Each pad of a window cleaning robot is turned by a motor and gears that this case must hold in line, sealed against damp air. With zero at the output axis and under the mounting feet, screws of 2.9 mm hold it at (-24.5, ±9), (20.5, 17.8) and (13, -46.5); a 13 x 5 mm bearing sits from Z -8.2 to -3.2 in a 16.8 mm hole of the plate below, whose top at Z -5.4 carries a foam gasket 2 mm thick and 28 mm across, and a 38.4 mm gear turns at Z 6 to 10.5. The motor lies along X at Y -37, Z 1.3, its face at X -4 with a 10 mm pilot and two M2.5 holes 16 mm apart; its 8 mm worm ends in an 8 x 4 mm bearing 28 mm from that face and drives a 30.4 mm wheel, 5 mm wide, on a 3 mm pin at (14.3, -19.4). A lid closes the case at Z 12, with 2.2 mm screws at (-9, 20.6), (-16, -15.8), (23.5, -44.3) and (20.5, 9.5), and drops a fork behind the worm's bearing, which takes 52 N of thrust; 60,000 are needed yearly.

All gear centres depend on this piece, so it is moulded in stiff PA6-GF30, with the seats of the lower bearing, the pin and the worm's bearing in one part.

- The gear room opens upward. The worm's tunnel and its bearing seat are formed by two side cores that enter from opposite ends.
- Between those two bores a shoulder 0.6 mm deep takes the thrust toward the motor: 52 N on 13.9 mm² is 3.7 MPa.
- The seats are 0.04 mm smaller than the bearings, for a light press fit.
- The pin's hole is 2.97 mm, so the case grips it.
- Walls are 1.7 mm thick and clear the gear by about 0.8 mm.
- A 2.4 mm flange carries the motor's pilot and screws.
- The neck is 16.4 mm across and passes the plate's hole with 0.2 mm a side. The flat floor round it can squeeze a gasket.
- A slot from above lets the lid's fork in behind the worm's bearing.

CAD program (CadQuery, mm):

```python
"""Gear case. Z counts from 35.2 mm below the mounting feet: take off 35.2 for the brief's Z."""

import math
import cadquery as cq

DRAFT = 0.75  # on hidden moulded faces
GRIP = 0.02  # a side; each bearing or shaft that is pressed into a moulding is also shut in at both ends
BIG, SMALL = (2.9, 2.3, 3.2, 6), (2.2, 1.75, 2.5, 5)
SPUR_M = 0.6
PINION_TEETH = 18
GEAR_TEETH = 62
SPUR_PLAY = 0.1
WORM_M = 0.8
WORM_D = 6.4
WHEEL_TEETH = 36
WORM_Y, WORM_Z = -37, 36.5
WHEEL_Y = WORM_Y + (WORM_D + WORM_M * WHEEL_TEETH) / 2
WHEEL_AT = (math.sqrt((SPUR_M * (PINION_TEETH + GEAR_TEETH) / 2 + SPUR_PLAY) ** 2 - WHEEL_Y**2), WHEEL_Y)
WHEEL_W = 5
MOTOR_X, MOTOR_CLOCK = -4, 17  # its face, and how far its screws are turned from upright
WORM_SHOULDER = 28
WORM_BEARING = (3, 8, 4)
CLIP_FROM = WORM_SHOULDER + WORM_BEARING[2]
GATE_T, GATE_W, GATE_FOOT, GATE_PLAY = 1.8, 10.2, 3.5, 0.05  # the lid's fork behind the bearing's outer ring
BLOCK, BLOCK_FROM, BLOCK_TO = (13.8, 10.6), 26.3, 35.4  # the case round that bearing: wide and high, and from the motor's face
BEARING, BEARING_Z = (6, 13, 5), (27, 46)  # sealed
PIN_D = 3
PIN_Z = 31
PIN_SEAT = 2.97
CASE_Z, CASE_FLOOR, CASE_TOP, CASE_WALL, CASE_R = 31.2, 32.7, 47.2, 1.7, (21.7, 17.6)  # round the gear and round the wheel
CASE_HUB_R = 8.2
TUNNEL_R = 5.7
MOTOR_FLANGE_R = 12
MOTOR_FLANGE_T = 2.4
CASE_SCREWS = [(-9, 20.6), (-16, -15.8), (23.5, -44.3), (20.5, 9.5)]
EARS_ON_PLENUM, EARS_ON_CHASSIS, EAR_Z = [(-24.5, 9), (-24.5, -9)], [(20.5, 17.8), (13, -46.5)], (35.2, 37.4)
MOTOR_D = 27.7
MOTOR_BOSS = (10, 2)
MOTOR_HOLES = 8
WORM_AXIS = cq.Location((MOTOR_X, WORM_Y, WORM_Z), (0, 1, 0), 90)  # z from the motor's face along the worm


def slope(height, draft=DRAFT):
    return abs(height) * math.tan(math.radians(draft))


def posts(places, d, z0, z1, draft=DRAFT):
    """Round posts or holes, d across at z0, that narrow toward z1."""
    height = abs(z1 - z0)
    foot, way = cq.Vector(0, 0, z0), cq.Vector(0, 0, math.copysign(1, z1 - z0))
    if draft:
        post = cq.Solid.makeCone(d / 2, d / 2 - slope(height, draft), height, foot, way)
    else:
        post = cq.Solid.makeCylinder(d / 2, height, foot, way)
    return cq.Workplane("XY").pushPoints(places).eachpoint(lambda place: post.moved(place), True)


def turned(*profile, at=cq.Location()):
    """Revolves an outline of (radius, height) about z."""
    solid = cq.Workplane("XZ").polyline(profile).close().revolve(360, (0, 0, 0), (0, 1, 0))
    return cq.Workplane(obj=solid.val().moved(at))


def case_plan(inset, z):
    """The outline round gear and wheel, with an arc in each corner between them."""
    blend = 2
    span = math.hypot(*WHEEL_AT)
    r0, r1 = CASE_R[0] + blend, CASE_R[1] + blend
    x = (r0**2 - r1**2 + span**2) / (2 * span)
    corner = cq.Vector(x, math.sqrt(r0**2 - x**2), 0)
    r = blend + inset
    p = corner * (1 - r / r0)
    q = corner + (cq.Vector(span, 0, 0) - corner) * (r / r1)
    m = corner + ((p + q) * 0.5 - corner).normalized() * r
    return (
        cq.Workplane(cq.Plane(origin=(0, 0, z), xDir=(*WHEEL_AT, 0), normal=(0, 0, 1)))
        .moveTo(p.x, p.y)
        .threePointArc((inset - CASE_R[0], 0), (p.x, -p.y))
        .threePointArc((m.x, -m.y), (q.x, -q.y))
        .threePointArc((span + CASE_R[1] - inset, 0), (q.x, q.y))
        .threePointArc((m.x, m.y), (p.x, p.y))
        .close()
        .val()
    )


def drafted_case(inset, z0, z1):
    """The case's outline from z0 to z1; it narrows on the way."""
    ends = [case_plan(inset, z0), case_plan(inset + slope(z1 - z0), z1)]
    return cq.Workplane(obj=cq.Solid.makeLoft(ends, True))


def across_worm(start, end, width, z0, z1, draft=DRAFT):
    """A block over the worm, between two distances from the motor's face; it narrows from z0 to z1."""
    narrow = 2 * slope(z1 - z0, draft)
    return (
        cq.Workplane("XY", origin=(MOTOR_X + (start + end) / 2, WORM_Y, z0))
        .rect(end - start, width)
        .workplane(offset=z1 - z0)
        .rect(end - start - narrow, width - narrow)
        .loft(ruled=True)
    )


def worm_tunnel():
    """The bore for motor boss and worm, up to the bearing's shoulder, with the motor's screw holes."""
    boss, lip = MOTOR_BOSS[0] / 2, WORM_BEARING[1] / 2 - 0.6
    screws = [
        (MOTOR_HOLES * math.cos(math.radians(a)), MOTOR_HOLES * math.sin(math.radians(a)))
        for a in (MOTOR_CLOCK, MOTOR_CLOCK + 180)
    ]
    bore = turned(
        (0, 0), (boss + 0.35, 0), (boss + 0.05, 0.3), (boss + 0.05, MOTOR_BOSS[1] + 0.1), (4.65, MOTOR_BOSS[1] + 0.1),
        (4.4, BLOCK_FROM), (lip, BLOCK_FROM), (lip, WORM_SHOULDER), (0, WORM_SHOULDER),
    ).union(posts(screws, 2.7, 0, MOTOR_FLANGE_T, 0))
    return cq.Workplane(obj=bore.val().moved(WORM_AXIS))


def worm_bearing_seat():
    """Entered from the far end, through the wall behind the lid's fork."""
    r = WORM_BEARING[1] / 2
    return turned(
        (0, WORM_SHOULDER), (r - GRIP, WORM_SHOULDER), (r - GRIP, CLIP_FROM - 0.5), (r + 0.1, CLIP_FROM - 0.2),
        (r + 0.1, BLOCK_TO - 0.4), (r + 0.5, BLOCK_TO), (0, BLOCK_TO),
        at=WORM_AXIS,
    )


def gate_slot():
    """Lets in the clip that holds the bearing on the worm, and then the lid's fork."""
    # the fork tapers to GATE_T at the worm's axis
    grow = slope(CASE_TOP - WORM_Z, 0.6) + GATE_PLAY
    return across_worm(
        CLIP_FROM + GATE_PLAY - grow,
        CLIP_FROM + GATE_PLAY + GATE_T + grow,
        GATE_W + 2 * grow + 4 * GATE_PLAY,
        CASE_TOP,
        WORM_Z - GATE_FOOT - 0.3,
        0.6,
    )


def case_room():
    wheel_face = WORM_Z - WHEEL_W / 2 - 0.2
    seat = BEARING[1] / 2 - GRIP
    return (
        drafted_case(CASE_WALL, CASE_TOP, CASE_FLOOR)
        .cut(posts([WHEEL_AT], 7, CASE_FLOOR, wheel_face, 5))
        .union(posts([WHEEL_AT], PIN_SEAT, WORM_Z, PIN_Z, 0))
        .union(posts([WHEEL_AT], PIN_D + 0.6, wheel_face, wheel_face - 0.3, 45))
        .union(turned(
            (0, CASE_FLOOR), (seat + 0.4, CASE_FLOOR), (seat, CASE_FLOOR - 0.4), (seat, BEARING_Z[0]),
            (seat - 1.2, BEARING_Z[0]), (seat - 1.2, BEARING_Z[0] - 1.5), (0, BEARING_Z[0] - 1.5),
        ))
    )


ears = EARS_ON_PLENUM + EARS_ON_CHASSIS
case = (
    drafted_case(0, WORM_Z, CASE_TOP)
    .union(posts(CASE_SCREWS, SMALL[3], WORM_Z, CASE_TOP))
    .union(drafted_case(0, WORM_Z, CASE_Z))
    .union(turned(
        (0, CASE_Z), (CASE_HUB_R, CASE_Z), (CASE_HUB_R - 0.1, BEARING_Z[0] - 1),
        (CASE_HUB_R - 0.6, BEARING_Z[0] - 1.5), (0, BEARING_Z[0] - 1.5),
    ))
    .union(posts([WHEEL_AT], 6, CASE_Z, PIN_Z - 1, 10))
    .union(turned(
        (0, 0), (MOTOR_FLANGE_R, 0), (MOTOR_FLANGE_R, MOTOR_FLANGE_T - 0.15), (TUNNEL_R, MOTOR_FLANGE_T),
        (TUNNEL_R, BLOCK_TO - 0.3), (0, BLOCK_TO - 0.3),
        at=WORM_AXIS,
    ))
)
for side in (-1, 1):
    case = case.union(across_worm(BLOCK_FROM - 1.5, BLOCK_TO, BLOCK[0], WORM_Z, WORM_Z + side * BLOCK[1] / 2))
for x, y in ears:
    if y < WORM_Y:
        root = cq.Vector(x, WORM_Y - 2, 0)
    else:
        root = cq.Vector(x, y, 0).normalized() * (CASE_R[0] - 1)
    reach = cq.Vector(x, y, 0) - root
    case = case.union(
        cq.Workplane("XY", origin=(0, 0, EAR_Z[0]))
        .pushPoints([((root.x + x) / 2, (root.y + y) / 2)])
        .slot2D(reach.Length + 7, 7, math.degrees(math.atan2(reach.y, reach.x)))
        .extrude(EAR_Z[1] - EAR_Z[0])
    )
case = case.cut(case_room()).cut(worm_tunnel()).cut(worm_bearing_seat()).cut(gate_slot())
# room for the motor's can
case = case.cut(cq.Workplane("YZ", origin=(MOTOR_X, WORM_Y, WORM_Z)).circle(MOTOR_D / 2 + 0.3).extrude(-3))
case = case.cut(posts(ears, BIG[2], EAR_Z[0], EAR_Z[1], 0))
# holes for thread-forming screws, with a lead-in
case = case.cut(posts(CASE_SCREWS, SMALL[1], CASE_TOP, WORM_Z + 3.5, 0))
case = case.cut(posts(CASE_SCREWS, SMALL[1] + 0.7, CASE_TOP, CASE_TOP - 0.35, 45))

result = case
```
